Needed: an upturned tip for the right wing of a survey drone, to lower the drag of the tip vortex and close the wing's end.

Datum: the leading edge on the chord plane, at the wing's end face.

- Wing section there: chord 425 mm, skins 0.5 mm thick, open inside for at least 20 mm and back to 305 mm aft
- A 43.8 mm carbon spar, 150 mm aft and 10 mm up, ends 2 mm beyond the end face
- The aileron's 4 mm hinge rod lies 334 mm aft and 3 mm up, leaning 6.9° forward as it goes outward; it must be drawn out through the tip for service
- Air load at 3.8 g: 190 N, about 170 mm out along the surface
- Sun to 70 °C, rain, knocks in handling
- 40 a year

A tapering shell that bends upward and is hollow would need a split mould and a glued seam. At 40 a year I print it in nylon powder as one piece, then fill and paint it.

The surface leaves the wing in line, turns through 55 degrees on a 190 mm radius and tapers to a small tip. Its wall is 1.4 mm; the last 60 mm are solid, where the section is thin and takes the knocks.

A spigot reaches 20 mm into the wing and is glued to both skins. The load bends the joint by 32 N m. Over about 45 mm of depth and 305 × 20 mm of glue that is 0.12 MPa. The spigot is a 3 mm rim with one upright web, so it stays light and lets the powder out. A 44.2 mm socket in it takes the spar's end.

A 5 mm hole follows the line of the hinge rod to the outside, so the rod comes out without removing the tip.

CAD program (CadQuery, mm):

```python
"""Winglet right. The origin lies on the chord plane at the wing's end face, 260 mm aft of the leading edge; the part is turned from the wing's axes into its own, as winglet_place gives them."""

import math
import cadquery as cq

SEAM = 0.08  # half the bond line between two shells
BOND = 0.1  # bond line between a shell and what is glued into it
SLIP = 0.2  # play of a tube or tab in a cut hole
BOOM_X = 1117
BOOM_Z = 678
BOOM_HALF = 55
WING_Z, WING_LE, ROOT_CHORD, TIP_CHORD, SKIN, ROOT_GAP = 668, -260, 670, 425, 0.5, 0.3
ROOT_X = BOOM_X + BOOM_HALF + ROOT_GAP
TIP_X = 3200
UPPER, LOWER, EDGE = 8, 4, SKIN + BOND  # angles of the flat rear faces; half the thickness of a trailing edge
SWEEP = math.degrees(math.atan((ROOT_CHORD - TIP_CHORD) / (TIP_X - ROOT_X)))
WINGLET_X, WINGLET_R, CANT, WINGLET_LIE = 3235, 190, 55, (-40, -44, -4)
WINGLET = [(0, -260, 165), (35, -258, 162), (95, -236, 160), (155, -182, 164), (217, -108, 174), (290, -28, 188), (360, 36, 198), (395, 66, 194), (412, 100, 170)]  # way, nose, tail
SPAR_Y = -110
SPAR_Z = BOOM_Z - WING_Z
TIP_SPAR = (43.8, 41)
TIP_SPAR_SPAN = (1800, TIP_X + 2)
SPIGOT = 20
WEDGE = 6
SPIGOT_RIM = 3
SOCKET_WALL = 4
FLAP_CHORD = 90
HINGE_ROD = 4
AILERON_X = 2590
AILERON_HALF = 562


def sin(degrees):
    return math.sin(math.radians(degrees))


def cos(degrees):
    return math.cos(math.radians(degrees))


def tan(degrees):
    return math.tan(math.radians(degrees))


def turn(axis, degrees):
    return cq.Location((0, 0, 0), axis, degrees)


def blend(rows, s):
    """The values of rows at station s, on a smooth curve that never overshoots them."""
    rates = [[(v - u) / (b[0] - a[0]) for u, v in zip(a, b)] for a, b in zip(rows, rows[1:])]
    slopes = [rates[0], *([2 * p * q / (p + q) if p * q > 0 else 0 for p, q in zip(a, b)] for a, b in zip(rates, rates[1:])), rates[-1]]
    k = min(max(sum(r[0] <= s for r in rows) - 1, 0), len(rows) - 2)
    h = rows[k + 1][0] - rows[k][0]
    t = (s - rows[k][0]) / h
    return [(1 + 2 * t) * (1 - t) ** 2 * a + t * (1 - t) ** 2 * h * p + t * t * (3 - 2 * t) * b + t * t * (t - 1) * h * q
            for a, b, p, q in zip(rows[k], rows[k + 1], slopes[k], slopes[k + 1])][1:]


def spline(points):
    return cq.Edge.makeSpline(points, parameters=[float(k) for k in range(len(points))])


def lines(*points):
    return [cq.Edge.makeLine(a, b) for a, b in zip(points, points[1:])]


def bore(at, along, d, depth):
    """The room of a drilled hole, from a point on the work."""
    return cq.Solid.makeCylinder(d / 2, depth, cq.Vector(at), cq.Vector(along))


def foil(chord, slope, flat, wall=0, count=16):
    """One side of an aerofoil, wall inside the skin: (y, height) from the nose to where its flat rear face begins."""
    run, high = chord - flat, EDGE + flat * slope
    back = 0.38 * min(run, flat)
    guides = [cq.Vector(y, h, 0) for y, h in ((0, 0), (0, 0.42 * high + 0.08 * back), (0.22 * run, 1.1 * high), (run - back, high + back * slope), (run, high))]
    points = []
    for k in range(count + 1):
        t, level = k / count, guides
        while len(level) > 2:
            level = [a + (b - a) * t for a, b in zip(level, level[1:])]
        way = level[1] - level[0]
        p = level[0] + way * t + cq.Vector(way.y, -way.x, 0).normalized() * wall
        points.append((p.x, p.y))
    return points


def flat_height(chord, slope, y, wall=0):
    return EDGE + (chord - y) * slope - wall * math.hypot(1, slope)


def full_section(plane, chord, slopes, flat, wall=0, cut=None):
    """Both sides; a rib or a room ends at cut, or where it has become 4 thick."""
    cut = cut or (chord - (2 * (wall - EDGE) + 4) / sum(slopes) if wall else chord)
    top, bottom = ([plane.toWorldCoords((y, side * h, 0)) for y, h in (*foil(chord, slope, flat, wall), (cut, flat_height(chord, slope, cut, wall)))] for side, slope in zip((1, -1), slopes))
    return cq.Wire.assembleEdges([spline(top[:-1]), *lines(top[-2], top[-1], bottom[-1], bottom[-2]), spline(bottom[-2::-1])])


def wing_chord(x):
    return ROOT_CHORD - max(x - ROOT_X, 0) * tan(SWEEP)


def wing_slopes(x):
    return [tan(angle) * (cos(SWEEP) if x > BOOM_X else 1) for angle in (UPPER, LOWER)]


def aileron_hinge():
    """At the horn, in the coordinates of the wing."""
    y = WING_LE + wing_chord(AILERON_X) - FLAP_CHORD / cos(SWEEP)
    return cq.Location((AILERON_X, y, FLAP_CHORD * tan(UPPER - WEDGE))) * turn((0, 0, 1), -SWEEP) * turn((1, 0, 0), WEDGE - UPPER)


def rod_way(hinge, start):
    """The hole through which a hinge rod is pushed in and drawn out."""
    return bore((0, 0, 0), (1, 0, 0), HINGE_ROD + 1, 200).moved(hinge * cq.Location((start, 0, 0)))


def winglet_place():
    """The winglet's own axes in the wing: y along its length, z through its thickness."""
    roll, yaw, twist = WINGLET_LIE
    return cq.Location((TIP_X, 0, 0)) * turn((0, 1, 0), roll) * turn((0, 0, 1), yaw) * turn((0, 1, 0), twist)


def winglet_plane(origin, cant=0):
    return cq.Plane(winglet_place().inverse * cq.Location(cq.Plane(origin, (0, 1, 0), (cos(cant), 0, sin(cant)))))


def rib_outline(x, rim=0):
    """With a rim: the hollow that it leaves in a spigot."""
    return full_section(winglet_plane((x, WING_LE, 0)), TIP_CHORD, wing_slopes(TIP_X), TIP_CHORD / 2, SKIN + BOND + rim, TIP_CHORD - FLAP_CHORD - 30 - rim)


def winglet_section(way, wall):
    nose, tail = blend(WINGLET, way)
    nose += 3 * wall  # the swept nose needs more than the wall
    straight, arc = WINGLET_X - TIP_X, math.radians(CANT) * WINGLET_R
    angle, beyond = math.degrees(min(max(way - straight, 0), arc) / WINGLET_R), max(way - straight - arc, 0)
    x = TIP_X + SEAM + min(way, straight) + WINGLET_R * sin(angle) + beyond * cos(CANT)
    z = WINGLET_R * (1 - cos(angle)) + beyond * sin(CANT)
    thin = 1 - 0.3 * way / WINGLET[-1][0]
    return full_section(winglet_plane((x, nose, z), angle), tail - nose, [s * thin for s in wing_slopes(TIP_X)], (tail - nose) / 2, wall)


def make_winglet_left():
    ways = [WINGLET[-1][0] * (0.6 * sin(90 * k / 16) + 0.4 * k / 16) for k in range(17)]
    shell = cq.Workplane(obj=cq.Solid.makeLoft([winglet_section(way, 0) for way in ways]))
    room = cq.Solid.makeLoft([winglet_section(way, 1.4) for way in (3, *ways[1:13])])

    # hollow spigot with a socket for the spar
    spigot = (
        cq.Workplane(winglet_plane((TIP_X + SEAM, 0, 0)))
        .add(rib_outline(TIP_X + SEAM))
        .toPending()
        .extrude(-SPIGOT)
    )
    depth = SPIGOT + 10
    hollow_plane = winglet_plane((TIP_X + 8, 0, 0))
    socket = cq.Workplane(hollow_plane).moveTo(SPAR_Y, SPAR_Z).circle(TIP_SPAR[0] / 2 + SOCKET_WALL).extrude(-depth)
    web = cq.Workplane(hollow_plane).moveTo(-20, 0).rect(SPIGOT_RIM, 100).extrude(-depth)
    hollow = (
        cq.Workplane(hollow_plane)
        .add(rib_outline(TIP_X + 8, SPIGOT_RIM))
        .toPending()
        .extrude(-depth)
        .cut(socket)
        .cut(web)
    )

    seat = bore((TIP_SPAR_SPAN[1] + SLIP, SPAR_Y, SPAR_Z), (-1, 0, 0), TIP_SPAR[0] + 2 * SLIP, 2 * SPIGOT)  # the tip spar ends in it
    to_winglet = winglet_place().inverse
    return (
        shell.cut(room)
        .union(spigot)
        .cut(hollow)
        .cut(seat.moved(to_winglet))
        .cut(rod_way(aileron_hinge(), AILERON_HALF).moved(to_winglet))
    )


result = make_winglet_left().mirror("YZ")
```
